Design the right outer wing panel of a 2.1 kg UAV. It carries the aileron and its servo. Mm from root face (x outboard), leading edge (y forward), flat underside (z up).

- Length 204, Clark Y section, chord 200.
- Spar tubes: 10 diameter at y −56, z 12, right through; 6 diameter at y −120, z 9, ending at x 33.
- Keys 6 by 4.4 enter 20 at both ends, y −42.5 and −134, z 5.7; root glued, tip screwed from below at x 190.
- Aileron from x 24.5 outboard: nose radius 5.2 about a 2 mm rod at y −159.5, z 5.2. The rod's inner end sits in this panel.
- Servo on a 1.2 thick cover, 39 by 35 about x 59.5, y −119.5, pointed outboard to x 93.7; screws at y −99 and −140. Arm rises through the top at x 77.6, y −125, pushing 21 N.
- Servo plug 8 by 2.7 comes from the root.
- Yearly need: 20.

Sintered PA12 lets me grow the servo bay, hinge bearing and ribs in one piece with a 0.7 mm skin, without tooling. The panel stands on its root, so the aerofoil and spar bores lie in the layers.

Behind y −153.3 the trailing edge is cut away, which leaves 1 mm to the aileron's nose. A 0.8 mm wall closes the cut. Only the first 24 mm from the root keep their trailing edge, and the hinge bore runs through it, drilled from the root so that it is true to the 2 mm rod.

The servo bay would break the crossed ribs, so it gets its own walls, which tie top and bottom skin together. They carry the bosses for the cover's screws and have a notch for the plug. Where the arm comes through, the top skin is doubled, because the slot of 20 by 4.2 mm weakens it. The key slots are blind, so the tip keys stop in line with their screws.

CAD program (FreeCAD, mm):

```python
"""Aileron panel right."""

import math

import FreeCAD as App
import Part
from FreeCAD import Vector

SKIN = 0.7
END_RIB = 0.8
PLAY = 0.3
BOND = 0.15
PILOT, CLEAR, HEAD_ROOM, BOSS = 1.7, 2.4, 4.6, 6  # for ST2.2 tapping screws, ISO 7049
POWDER_HOLE, LEAD_IN = 4.5, 0.5
CHORD, WING_TOP = 200, 24
FLAT_FROM = -50.6
CLARK_Y = ((520, 4), (42, 17), (3.5, 111.5), (24, 24), (89, 19), (320, 14.5), (1170, 4.1))  # radius and turn of each arc, from the flat round the nose
EDGE_THICK, EDGE_SLOPE = 1.14, 0.24
BOOM_SECTION_END = 182
PANEL_JOINT = 387
TIP_JOINT = 591
MAIN_SPAR = dict(d=10, y=-56, z=12, reach=612)
REAR_SPAR = dict(d=6, y=-120, z=9, reach=420)
RIB_BAY, SPAR_COLLAR = 100, 8  # crossed ribs
RIB_WINDOWS = ((-23, 10.5, 13, 6.8), (-87, 11.2, 23, 8.4), (-155, 5.6, 13, 3))  # y, z and half axes; the middle one is the cable duct
KEY_L, KEY_W, KEY_H, KEY_Z, KEY_HOLES = 40, 6, 4.4, 5.7, 28
KEY_Y, KEY_SEAT, KEY_STOP = (-42.5, -134), 2, 1  # each slot is blind, so that its key stops with the pilots under the screw holes
KEY_X = (82, BOOM_SECTION_END, PANEL_JOINT, TIP_JOINT)
KEY_SCREW_X = (KEY_X[0] - KEY_HOLES / 2, KEY_X[1] + KEY_HOLES / 2, KEY_X[3] - KEY_HOLES / 2, KEY_X[3] + KEY_HOLES / 2)
AILERON_FROM, AILERON_CUT = 411, -153.3
AILERON_R = 5.2
AILERON_Y = -159.5
HINGE_D = 2
HINGE_BORE = 2.05
SERVO_OFFSET = 5.5
SERVO_TOP = 8
ARM_R = 16
ARM_RISE = 2.5
COVER_T = 1.2
AILERON_BAY = dict(u=19.5, v=17.5, ear=7.6, screws=41, skin=8, face=7.2, point=34.2)
AILERON_BAY_AT = (446.5, -119.5, 8)
LEAD_V, LEAD_NOTCH = 9.5, (9, 4.5)  # passes a three-pin servo plug
X = Vector(1, 0, 0)
Z = Vector(0, 0, 1)
XY = App.Placement()
YZ = App.Placement(Vector(), App.Rotation(Vector(1, 1, 1), 120))
FAR = 400
ALL = (-FAR, FAR)


def about(middle, size):
    return middle - size / 2, middle + size / 2


def level(spots, z):
    return [Vector(x, y, z) for x, y in spots]


def block(x, y, z):
    """A box between the given faces."""
    return Part.makeBox(x[1] - x[0], y[1] - y[0], z[1] - z[0], Vector(x[0], y[0], z[0]))


def bosses(spots, along, d, length):
    """Cylinders that start at the spots."""
    return [Part.makeCylinder(d / 2, length, spot, along) for spot in spots]


def prism(faces, plane, span):
    """The faces, drawn on the plane and extruded between two distances from it."""
    solids = []
    for face in faces:
        solid = face.translated(Z * span[0]).extrude(Z * (span[1] - span[0]))
        solids.append(solid.transformed(plane.toMatrix()))
    if len(solids) == 1:
        return solids[0]
    return solids[0].multiFuse(solids[1:]).removeSplitter()


def outline(*points):
    corners = [Vector(x, y, 0) for x, y in points]
    return Part.Face(Part.makePolygon(corners + corners[:1]))


def ovals(*rows):
    return [Part.Face(Part.Wire([Part.Ellipse(Vector(x, y, 0), a, b).toShape()])) for x, y, a, b in rows]


def rectangle(x, y, length, width, angle=0):
    face = Part.makePlane(length, width, Vector(-length / 2, -width / 2, 0))
    face.rotate(Vector(), Z, angle)
    face.translate(Vector(x, y, 0))
    return face


def slot(x, y, centres, width):
    """A slot along y, by the distance between the centres of its ends."""
    r = width / 2
    low, high = about(y, centres)
    a, b = Vector(x + r, low, 0), Vector(x + r, high, 0)
    c, d = Vector(x - r, high, 0), Vector(x - r, low, 0)
    return Part.Face(Part.Wire([
        Part.LineSegment(a, b).toShape(),
        Part.Arc(b, Vector(x, high + r, 0), c).toShape(),
        Part.LineSegment(c, d).toShape(),
        Part.Arc(d, Vector(x, low - r, 0), a).toShape(),
    ]))


def bay_outline(bay, grow=0.0):
    """With an ear for each of the cover's screws, unless it is shrunk."""
    u, v, point = bay["u"] + grow, bay["v"] + grow, bay["point"] + grow
    faces = [outline((-u, -v), (u, -v), (point, -1.5 - grow / 3), (point, 1.5 + grow / 3), (u, v), (-u, v))]
    if grow >= 0:
        faces.append(slot(0, 0, bay["screws"], BOSS + 1 + 2 * grow))
    return faces


def cover_screws(bay):
    return [Vector(0, v, -bay["face"]) for v in about(0, bay["screws"])]


def lead_notch(bay, at, lead_v):
    notch = block((-bay["u"] - 5, 1 - bay["u"]), about(lead_v, LEAD_NOTCH[0]), about(0, LEAD_NOTCH[1]))
    return notch.translated(at.Base)


def bay_walls(bay, at):
    """The walls round a servo and the bosses of its cover's screws."""
    span = (-bay["skin"] - 1, bay["skin"] + 8)
    return prism(bay_outline(bay, 1.1), at, span).cut(prism(bay_outline(bay, -0.5), at, span))


def bay_openings(bay, at, output_v):
    """The cover's recess, its screws' pilots and the slot for the servo arm."""
    recess = prism(bay_outline(bay, PLAY), at, (-bay["skin"] - 1, COVER_T - bay["face"]))
    pilots = bosses([at.multVec(spot) for spot in cover_screws(bay)], Z, PILOT, 8)
    arm = prism([slot(bay["ear"] + SERVO_TOP + ARM_RISE, output_v, 20 - 4.2, 4.2)], at, (0, ARM_R))
    return [recess, arm] + pilots


def wing_section(inset=0.0):
    """Clark Y in (y, z), less a wall."""
    edge = 2 * inset + 0.5 if inset > 0 else EDGE_THICK
    trim = (edge - EDGE_THICK) / EDGE_SLOPE / CLARK_Y[-1][0]
    start = point = Vector(FLAT_FROM, inset, 0)
    heading = 0.0
    edges = []
    for radius, turn in CLARK_Y:
        r = radius - inset
        angle = math.radians(turn)
        if radius == CLARK_Y[-1][0]:
            angle -= trim
        centre = point + Vector(-math.sin(heading), math.cos(heading), 0) * r
        middle, end = [
            centre + Vector(math.sin(heading + a), -math.cos(heading + a), 0) * r for a in (angle / 2, angle)
        ]
        edges.append(Part.Arc(point, middle, end).toShape())
        point = end
        heading += angle
    corner = Vector(point.x, inset, 0)
    edges.append(Part.LineSegment(point, corner).toShape())
    edges.append(Part.LineSegment(corner, start).toShape())
    return [Part.Face(Part.Wire(edges))]


def crossed_ribs(length):
    """Two rows of crossed ribs, in plan."""
    bays = max(round(length / RIB_BAY), 1)
    step = length / bays
    angle = math.degrees(math.atan2(CHORD / 2, step))
    return [
        rectangle((k + 0.5) * step, y, math.hypot(step, CHORD / 2) + 2, SKIN, side * angle)
        for k in range(bays)
        for y in (-CHORD / 4, -3 * CHORD / 4)
        for side in (-1, 1)
    ]


def keys_in(root, end):
    """The stretches that keys take up in a wing piece, and their screws, from its root."""
    spans = [about(x, KEY_L + 2 * BOND) for x in KEY_X]
    screws = [(x - root, y) for x in KEY_SCREW_X for y in KEY_Y if root < x < end]
    return [(max(a, root) - root, min(b, end) - root) for a, b in spans if a < end and b > root], screws


def spars_in(root, end):
    return [(spar, min(end, spar["reach"] + 1) - root) for spar in (MAIN_SPAR, REAR_SPAR) if spar["reach"] > root]


def key_slots(grow):
    return [rectangle(y, KEY_Z, KEY_W + PLAY + 2 * grow, KEY_H + PLAY + 2 * grow) for y in KEY_Y]


def key_lead_ins(x, inward):
    """Chamfers at the mouths of the key slots."""
    mouth = App.Placement(X * x, YZ.Rotation).toMatrix()
    seat = App.Placement(X * x + inward * LEAD_IN, YZ.Rotation).toMatrix()
    return [
        Part.makeLoft([wide.OuterWire.transformed(mouth), narrow.OuterWire.transformed(seat)], True, True)
        for wide, narrow in zip(key_slots(LEAD_IN), key_slots(0))
    ]


def wing_ribs(length):
    ribs = prism(crossed_ribs(length), XY, (-1, WING_TOP))
    return ribs.cut(prism(ovals(*RIB_WINDOWS), YZ, (-5, length + 5)))


def wing_fittings(root, end):
    """What stands between the ribs: spar collars, key sleeves and screw bosses."""
    spans, screws = keys_in(root, end)
    fittings = []
    for spar, length in spars_in(root, end):
        spots = [Vector(x, spar["y"], spar["z"]) for x in (0, end - root - SPAR_COLLAR) if x < length]
        fittings += bosses(spots, X, spar["d"] + PLAY + 2, SPAR_COLLAR)
    for a, b in spans:
        fittings.append(prism(key_slots(SKIN + 0.1), YZ, (a - KEY_STOP, b + KEY_STOP)))
    fittings += bosses(level(screws, 0), Z, HEAD_ROOM + 2.4, KEY_Z)
    return fittings


def wing_bores(panel, root, end, faces):
    """Spar bores and blind key slots with their lead-ins, screw holes, and the end ribs' windows for leads and powder."""
    spans, screws = keys_in(root, end)
    bores, lead_ins = [], []
    for spar, length in spars_in(root, end):
        bores += bosses([Vector(-1, spar["y"], spar["z"])], X, spar["d"] + PLAY, length + 2)
    for span in spans:
        bores.append(prism(key_slots(0), YZ, span))
    for x in faces:
        bores.append(prism(ovals(*RIB_WINDOWS[:2]), YZ, about(x, 2 * END_RIB)))
        bores += key_lead_ins(x, -X if x else X)
    bores += bosses(level(screws, -1), Z, HEAD_ROOM, KEY_SEAT + 1)
    bores += bosses(level(screws, 0), Z, CLEAR, KEY_Z + KEY_H)
    for spar, length in spars_in(root, end):
        r = (spar["d"] + PLAY) / 2
        for x in faces:
            if x <= length:
                lead_ins.append(Part.makeCone(r + LEAD_IN, r, LEAD_IN, Vector(x, spar["y"], spar["z"]), -X if x else X))
    return panel.cut(bores).cut(lead_ins)


def wing_room(length, frame):
    return prism(wing_section(SKIN), YZ, (END_RIB, length - END_RIB)).cut(frame)


def make_aileron_panel_right():
    span, cut_from = TIP_JOINT - PANEL_JOINT, AILERON_FROM - PANEL_JOINT
    bay = App.Placement(Vector(*AILERON_BAY_AT) - X * PANEL_JOINT, App.Rotation())

    # doubles the skin where the servo's arm comes through
    roof = prism(bay_outline(AILERON_BAY, 0.3), bay, (0, WING_TOP))
    roof = roof.cut(prism(wing_section(2 * SKIN), YZ, (0, span)))

    fittings = wing_fittings(PANEL_JOINT, TIP_JOINT)
    fittings.append(block((cut_from - END_RIB, span), (-CHORD, AILERON_CUT + SKIN + 0.1), (0, WING_TOP)))
    fittings += bosses([Vector(0, AILERON_Y, AILERON_R)], X, HINGE_D + 3, cut_from)
    fittings.append(bay_walls(AILERON_BAY, bay))
    fittings.append(roof)

    frame = wing_ribs(span)
    frame = frame.cut(block((-5, cut_from), (-FAR, AILERON_Y - 8), ALL))
    frame = frame.cut(prism(bay_outline(AILERON_BAY), bay, (-WING_TOP, WING_TOP)))
    frame = frame.cut(prism(ovals((AILERON_CUT + 7, 6.5, 4.5, 3)), YZ, (0, span)))
    frame = frame.multiFuse(fittings).removeSplitter()
    frame = frame.cut(lead_notch(AILERON_BAY, bay, LEAD_V))

    panel = prism(wing_section(), YZ, (0, span))
    panel = panel.cut(wing_room(span, frame))
    panel = panel.cut(block((cut_from, span + 1), (-CHORD - 1, AILERON_CUT), (-1, WING_TOP)))
    panel = wing_bores(panel, PANEL_JOINT, TIP_JOINT, (0, span))
    panel = panel.cut(
        bosses([Vector(0, AILERON_Y, AILERON_R)], X, HINGE_BORE, cut_from)
        + bosses([Vector(cut_from, AILERON_Y - 8, AILERON_R - 1)], -X, POWDER_HOLE, 2 * END_RIB)
    )
    panel = panel.cut(bay_openings(AILERON_BAY, bay, -SERVO_OFFSET))
    return panel.removeSplitter()


result = make_aileron_panel_right()
Part.show(result)
```
